The telescopic boom slides on plastic pads above and below, at the mouth of each outer tube. Tubes vary and pads wear, so we need a packing piece to go behind each pad: four places per machine, 600 pieces a year before spares.

The gap between the tubes is 5 mm nominal. The pad's plate is 44 x 58 mm and 3.6 mm thick. On its back, in the centre, is a round-ended rib, 36 mm along the 44 mm side and 23.6 mm wide. The rib must reach through into the tube wall, and the pad's two screws enter it. The wall's slot for the rib is 24 mm wide and open at the tube's mouth, where pad and packing slide in together.

The worst force on one pad is about 12 kN. Rain gets in. The packing must not creep out as the boom slides.

With a 3.6 mm pad in a 5 mm gap, one 1 mm leaf leaves 0.4 mm for sliding. A tight pair of tubes can go without it, and a worn pad can take a second.

The leaf has the pad's own outline, 44 x 58 mm, so the pad is backed right to its edges, except where the tube's slot runs out to the mouth. A slot of 36.4 x 24 mm lets the rib through with 0.2 mm all round. The rib then keeps the leaf from creeping, and because the screws lie inside it, no other holes are needed.

The leaf keeps about 1,790 mm2, but some 150 mm2 of that lies over the open end of the tube's slot. About 1,640 mm2 is left to bear the load: 12,000 / 1,640 = 7.3 MPa.

I choose stainless 304, because rust on a thin leaf would change its thickness. It is laser-cut and needs no coating.

The model, in build123d:

```python
"""Pad shim."""

from math import acos, sin, tan
from build123d import *

FLAT_PAD = (44, 58)
PAD_RIB = (36, 23.6, 4.8)
PAD_SHIM = 1
RIB_PLAY = 0.2
PAD_SLOT = [size + 2 * RIB_PLAY for size in PAD_RIB[:2]]
CUT = Mode.SUBTRACT


def rounded_path(points, closed):
    """Lines and arcs through corners (x, y) or (x, y, radius)."""
    spots, runs = [Vector(*p[:2]) for p in points], []
    for k, (p, here) in enumerate(zip(points, spots)):
        if len(p) < 3 or not p[2]:
            runs.append([here])
            continue
        a, b = (spots[k - 1] - here).normalized(), (spots[(k + 1) % len(spots)] - here).normalized()
        half = acos(a.dot(b)) / 2
        runs.append([here + a * (p[2] / tan(half)), here + (a + b).normalized() * (p[2] / sin(half) - p[2]), here + b * (p[2] / tan(half))])
    edges = []
    for k, run in enumerate(runs):
        if len(run) == 3:
            edges.append(Edge.make_three_point_arc(*run))
        following = runs[(k + 1) % len(runs)][0]
        if (closed or k + 1 < len(runs)) and (following - run[-1]).length > 1e-6:
            edges.append(Edge.make_line(run[-1], following))
    return Wire(edges)


def outline(points, plane=Plane.XY):
    """A face inside corners (x, y) or (x, y, radius), looking along the plane's normal."""
    turning = sum(a[0] * b[1] - a[1] * b[0] for a, b in zip(points, points[1:] + points[:1]))
    return plane.location * Face(rounded_path(points if turning > 0 else points[::-1], True))


def oblong(x0, x1, y0, y1, r=0):
    return [(x0, y0, r), (x1, y0, r), (x1, y1, r), (x0, y1, r)]


def centred(w, h, r=0):
    return oblong(-w / 2, w / 2, -h / 2, h / 2, r)


def plate(points, thick, at=0, plane=Plane.XY, mode=Mode.ADD):
    extrude(outline(points, plane.offset(at)), thick, mode=mode)


with BuildPart() as p:
    plate(centred(*FLAT_PAD, 4), PAD_SHIM)
    plate(centred(*PAD_SLOT, PAD_SLOT[1] / 2), PAD_SHIM, mode=CUT)

result = p.part
```
